A wheel of a 57 kg robot is driven by a chain sprocket inside the body and stands outside the wall. The axle joins the two. Positions run outward from the robot's middle plane, in mm.
- Sprocket: bore 20, 6 mm keyway, from 151 to 176. The chain may pull at 153.7.
- Loose spacer from 176 to 185.
- Two 6004 bearings (20 x 42 x 12) from 185 to 197 and from 221 to 233, with a spacer between their inner rings.
- Wheel hub: bore 20 H7, 6 mm keyway, from 240 to 288. It must come off from outside.
- The wheel's middle is at 260, its radius 125.
- Peak torque 31 N m with a chain pull of 1.2 kN; wheel load 140 N, and 112 N sideways at the floor.
- The axle must locate everything on it endways.
- 48 a year, indoor use.

Chain pull governs: 1.22 kN acts 37.3 mm inside the inner bearing's middle and gives 46 N m, or 58 MPa in a 20 mm section. C45 carries this with a wide margin, so the axle needs no more than the bearings' bore.

It is turned from both ends. A 25 mm collar from 233 to 240 is the one fixed stop: the bearings bear on its inner side, the hub on its outer side. A circlip groove inside the sprocket closes the inner stack with 0.2 mm of end play: 0.1 mm from the sprocket to the groove, and 0.1 mm of the 1.2 mm circlip in its 1.3 mm groove.

The journal is ground to 20.01 mm for a light press in the bearings. The sprocket and hub seats are 19.98 mm, so those parts slide on by hand. Keys in 3.5 mm deep keyways carry the torque; the inner keyway runs out at the axle's end.

The axle stops 1 mm short of the hub's face, so a washer and a screw in the M8 end thread clamp the hub and not the axle.

The model, in CadQuery:

```python
"""Drive axle."""

import math
import cadquery as cq

QUARTER, THREE_EIGHTHS = 6.35, 9.525  # inch threads 1/4-20 and 3/8-16 UNC; the axle has neither
PITCH = {3: 0.5, 4: 0.7, 5: 0.8, 6: 1, 8: 1.25, QUARTER: 25.4 / 20, THREE_EIGHTHS: 25.4 / 16}
TAP_DRILL = {3: 2.5, 4: 3.3, 5: 4.2, 6: 5, 8: 6.8, THREE_EIGHTHS: 8}
CHAMFER = 0.5  # lead-in on bores, spigots and shaft ends
TRACK = 520
HUB_BACK = -20
HUB_NOSE = 28
AXLE_D, AXLE_PLAY, JOURNAL_GRIP, COLLAR_D, AXLE_TAP, CENTRE_HOLE = 20, 0.02, 0.01, 25, 20, 3.5
KEY_W = 6
KEY_DEPTH = 3.5
HUB_KEY = 32
CLIP_GROOVE = 19
CLIP_SLOT = 1.3
BEARING_W = 12
BEARING_X = (185, 221)
END_PLAY = 0.1  # from the sprocket to the circlip's groove
SPROCKET_X = 151
SPROCKET_L = 25
COLLAR_X, CLIP_X = BEARING_X[1] + BEARING_W, SPROCKET_X - END_PLAY
HUB_X, AXLE_FROM, AXLE_END = TRACK / 2 + HUB_BACK, CLIP_X - 3.5, TRACK / 2 + HUB_NOSE - 1
HUB_KEY_X = (HUB_X + AXLE_END) / 2


def tan(degrees):
    return math.tan(math.radians(degrees))


def turned(corners):
    """A turned piece about z, from the corners (radius, z) of its half section."""
    return cq.Workplane("XZ").polyline(corners).close().revolve(360, (0, 0, 0), (0, 1, 0))


def tapped_hole(d, depth):
    """What a blind thread takes away below z = 0, with the drilled hole beyond it."""
    r, drilled = TAP_DRILL[d] / 2, depth + 4 * PITCH[d]
    return turned([(0, 0), (0, -drilled - r / tan(59)), (r, -drilled), (r, -depth), (d / 2, -depth), (d / 2, 0)])


AXLE_R, JOURNAL_R, COLLAR_R = (AXLE_D - AXLE_PLAY) / 2, (AXLE_D + JOURNAL_GRIP) / 2, COLLAR_D / 2
JOURNAL_FROM = BEARING_X[0] - 1
AXLE_OUTLINE = [
    (0, AXLE_FROM + CENTRE_HOLE), (CENTRE_HOLE * tan(30), AXLE_FROM),
    (AXLE_R - CHAMFER, AXLE_FROM), (AXLE_R, AXLE_FROM + CHAMFER),
    (AXLE_R, CLIP_X - CLIP_SLOT), (CLIP_GROOVE / 2, CLIP_X - CLIP_SLOT),
    (CLIP_GROOVE / 2, CLIP_X), (AXLE_R, CLIP_X),
    (AXLE_R, JOURNAL_FROM), (JOURNAL_R, JOURNAL_FROM), (JOURNAL_R, COLLAR_X),
    (COLLAR_R - CHAMFER, COLLAR_X), (COLLAR_R, COLLAR_X + CHAMFER),
    (COLLAR_R, HUB_X - CHAMFER), (COLLAR_R - CHAMFER, HUB_X),
    (AXLE_R, HUB_X), (AXLE_R, AXLE_END - CHAMFER), (AXLE_R - CHAMFER, AXLE_END), (0, AXLE_END),
]
KEYWAYS = [(AXLE_FROM - KEY_W, SPROCKET_X + SPROCKET_L), (HUB_KEY_X - HUB_KEY / 2, HUB_KEY_X + HUB_KEY / 2)]  # from and to; the inner one is open at the axle's end

end_thread = tapped_hole(8, AXLE_TAP)
shaft = turned(AXLE_OUTLINE).cut(end_thread.translate((0, 0, AXLE_END)))
for low, high in KEYWAYS:
    keyway = (
        cq.Workplane("YZ")
        .workplane(offset=AXLE_D / 2 - KEY_DEPTH)
        .center(0, (low + high) / 2)
        .slot2D(high - low, KEY_W, 90)
        .extrude(KEY_DEPTH)
    )
    shaft = shaft.cut(keyway)

result = shaft
```
